On a rescue robot's lid stands a sensor mast, 20 mm square, and this is the base it stands on. It lies on the lid from left to right.

Everything is measured from the mast's axis. An M5 screw comes up through the lid and your part into the mast's end. Two feet hold the part from behind, 42 mm to the left and 53 mm to the right, each by an M5 screw 10 mm above the lid. A strut's bracket, 20 mm long, sits on top 79 mm to the right, also on an M5 screw. The lid ends 53 mm to the left, and 67 mm to the left a track belt runs past at the part's height, with 1 mm of play sideways. Mast and struts are cut by hand, so feet and bracket need a few millimetres of adjustment along the part.

The mast carries about 2 kg, some 400 mm up, and the robot tilts to 35 degrees. That makes 4.5 N m at the foot. Rain and mud get on it. Make 20 a year.

Three of the four fixings must shift along the part. A slotted profile does that without any machining: slot nuts hold the feet and the strut's bracket wherever they land. I take 20 x 20 mm profile in 6063-T6 with 6 mm slots, which matches the mast's width and puts the rear slot's middle 10 mm above the lid.

The piece is sawn to 154 mm, from 63 mm left of the mast to 91 mm right. The strut's bracket ends at 89 mm, so it is carried over its full length. The left end reaches 10 mm past the lid's edge and stops 4 mm short of the track belt, or 3 mm with the belt's play, so the bar must not be cut longer on that side.

Only the mast has a fixed place. A 5.5 mm hole goes straight through there for its screw, which clamps lid, bar and mast together. The tilting load of 4.5 N m is small for this section, and the feet and the strut share it.

The model, in build123d:

```python
"""Rear bar: z runs along it from its left end, y is up, and the mast's axis lies at z = 63.
REAR_BAR (its two ends) and MAST_AT[0] are measured to the right from the robot's middle."""

from build123d import *

CLEAR = {3: 3.4, 4: 4.5, 5: 5.5, 6: 6.6, 8: 9}  # clearance holes, ISO 273
BAR = 20
MAST_AT = (-115, -5)
REAR_BAR = (-178, -24)
ADD, CUT = Mode.ADD, Mode.SUBTRACT
FROM_BASE = (Align.CENTER, Align.CENTER, Align.MIN)


def facing(origin, way, across=None):
    """A place whose z points along way."""
    return Location(Plane(origin, x_dir=across or ((0, 1, 0) if way[0] else (1, 0, 0)), z_dir=way))


def spots(points, at, way=1, axis="z"):
    """Places on a face square to an axis; points hold the other two coordinates."""
    k = "xyz".index(axis)
    return [facing((*p[:k], at, *p[k:]), tuple(way * (i == k) for i in range(3))) for p in points]


def rod(d, points, start, end, axis="z", mode=ADD):
    with Locations(*spots(points, min(start, end), 1, axis)):
        Cylinder(d / 2, abs(end - start), align=FROM_BASE, mode=mode)


def drill(d, points, start, end, axis="z"):
    rod(d, points, start, end, axis, CUT)


SLOT_SIDE = [(9, 10), (3, 10), (3, 8.2), (5.5, 8.2), (5.5, 6.6), (2.8, 3.9), (-2.8, 3.9), (-5.5, 6.6), (-5.5, 8.2), (-3, 8.2), (-3, 10), (-9, 10)]
BAR_OUTLINE = [(x * c - y * s, x * s + y * c) for c, s in ((1, 0), (0, 1), (-1, 0), (0, -1)) for x, y in SLOT_SIDE]
BAR_CORE = 4.2


def bar_section():
    """20 x 20 profile with 6 mm slots and a core for M5."""
    with BuildSketch() as outline:
        Polygon(*BAR_OUTLINE, align=None)
        Circle(BAR_CORE / 2, mode=CUT)
    return outline.sketch


length = REAR_BAR[1] - REAR_BAR[0]
across_x = ()
across_y = (MAST_AT[0] - REAR_BAR[0],)
tapped = ()

with BuildPart() as piece:
    extrude(bar_section(), length)
    for axis, heights in (("x", across_x), ("y", across_y)):
        if heights:
            drill(CLEAR[5], [(0, z) for z in heights], -BAR / 2, BAR / 2, axis)
    for end in tapped:
        drill(5, [(0, 0)], end * length, abs(end * length - 14))

result = piece.part
```
